Design the barrel of a screw-in grease pump element, for 276 bar and at least 114 mm³ a stroke; 4,000 a year.

Datum: its sealing shoulder, z outward. It screws into an M20 × 1.5 port, threaded from z -1.5 to about -14, on a copper ring 20 × 24. Beyond that it stands in grease.

A 5.992 mm plunger enters from the inner end; its tip moves from z -21.5 to -14.5. Its collar comes out as far as z -48. The return spring, 16 mm outside and 12.4 inside, rests at z -25 and should grip there.

A 7 mm ball is the outlet valve. An M10 × 1 screw, 8.7 mm at its nose, stops it and needs a shoulder at z 0. A hollow M10 × 1 bolt enters from the outer face at z 20, reaching z 8.9. There a 13.5 mm sleeve flange and its ring are sunk 2 mm.

The bore must be hard and exact while the threads stay tough. So the barrel is turned from 24 mm hexagon bar in 16MnCr5, case-hardened at barrel and valve seat, and honed to 6 mm.

Grease enters by a 3 mm cross hole at z -20.5. The plunger has covered it at z -19, which leaves 4.5 mm of delivery: 4.5 × 28.3 = 127 mm³. The sealing length to that hole is never more than 4.5 mm, so the 0.008 mm of play matters, and leakage must be tested.

The ball seats on the bore's edge at z -11.5, 3 mm past the plunger's end. Past the ball the bore is 7.5 mm inside the thread's 17.75 mm relief; 276 bar gives about 40 MPa there.

The nose is 11.5 mm thick inside the spring and runs to z -47, so the plunger is always guided over some 25 mm. A 12.7 mm seat grips the spring.

CAD program (build123d, mm):

```python
"""Element body."""

from math import radians, tan
from build123d import *

M10 = (10, 1, 9)
M20 = (20, 1.5, 18.5)
DRILL_ANGLE = 140
POINT = 0.5 / tan(radians(DRILL_ANGLE / 2))  # length of a drill's point, in diameters
LEAD, LEAD_ANGLE = 1, 60  # a lead-in widens a bore by so much, at this included angle
ELEMENT_AF = 24
ELEMENT_H = 20
COLLAR_D = 23.8
COLLAR_H = 3
NOSE_D, NOSE_Z, BARREL_D, BARREL_Z, ELEMENT_STUD, INLET_Z, SEAT_Z = 11.5, -47, 17, -25, 14, -20.5, -11.5
BORE = 6
WAY_D = 3
GRIP_D = 12.7
GRIP_L = 2
CHECK_BORE = 7.5
CHECK_Z = 0
RING_SEAT = 14
RING_T = 1
ELEMENT_TAP = 18.5
FLANGE_T = 1
SLEEVE_SUNK = FLANGE_T + RING_T


def stud(thread, length):
    """A male thread under a shoulder at z = 0, with its chamfer and relief."""
    d, pitch, _ = thread
    root, relief = d - 1.5 * pitch, 1.5 * pitch
    return [(root, -length), (d, 0.75 * pitch - length), (d, -relief), (root, -relief), (root, 0)]


ELEMENT = [(NOSE_D - 2, NOSE_Z), (NOSE_D, NOSE_Z + 1), (NOSE_D, BARREL_Z - GRIP_L - 1), (GRIP_D, BARREL_Z - GRIP_L), (GRIP_D, BARREL_Z),
           (BARREL_D, BARREL_Z), (BARREL_D, -ELEMENT_STUD), *stud(M20, ELEMENT_STUD), (COLLAR_D, 0), (COLLAR_D, COLLAR_H)]


def half(outline, rounds=()):
    """The half section of a round outline; rounds gives its first corners their radii."""
    with BuildSketch(Plane.XZ) as section:
        Polygon((0, outline[0][1]), *[(d / 2, z) for d, z in outline if d], (0, outline[-1][1]), align=None)
        for (d, z), r in zip(outline, rounds):
            fillet(section.vertices().sort_by_distance((d / 2, z))[0], r)
    return section.sketch


def drill(mouth, d, depth, point=POINT):
    """Drills from a location along its -z."""
    with BuildPart() as hole:
        revolve(half([(0, -depth - d * point), (d, -depth), (d, 0)]))
    add(mouth * hole.part, mode=Mode.SUBTRACT)


def countersink(mouth, d, angle=LEAD_ANGLE):
    with BuildPart() as cone:
        revolve(half([(0, -d / 2 / tan(radians(angle / 2))), (d, 0)]))
    add(mouth * cone.part, mode=Mode.SUBTRACT)


def hexagon(flats, z0, z1, mode=Mode.ADD, rotation=0):
    with BuildSketch(Plane.XY.offset(z0)) as section:
        RegularPolygon(flats / 2, 6, major_radius=False, rotation=rotation)
    extrude(section.sketch, z1 - z0, mode=mode)


with BuildPart() as element:
    revolve(half(ELEMENT))
    hexagon(ELEMENT_AF, COLLAR_H, ELEMENT_H)
    Hole(BORE / 2)
    mouth = Pos(Z=ELEMENT_H)
    drill(mouth, CHECK_BORE, ELEMENT_H - SEAT_Z - (CHECK_BORE - BORE) * POINT)  # the bore's edge is the check seat
    drill(mouth, M10[2], ELEMENT_H - CHECK_Z, 0)  # its floor is the check screw's shoulder
    drill(mouth, M10[0], ELEMENT_TAP, 0)
    drill(mouth, RING_SEAT, SLEEVE_SUNK, 0)
    countersink(Pos(Z=NOSE_Z) * Rot(X=180), BORE + LEAD)
    with Locations(Pos(Z=INLET_Z) * Rot(Y=90)):
        Hole(WAY_D / 2)

result = element.part
```
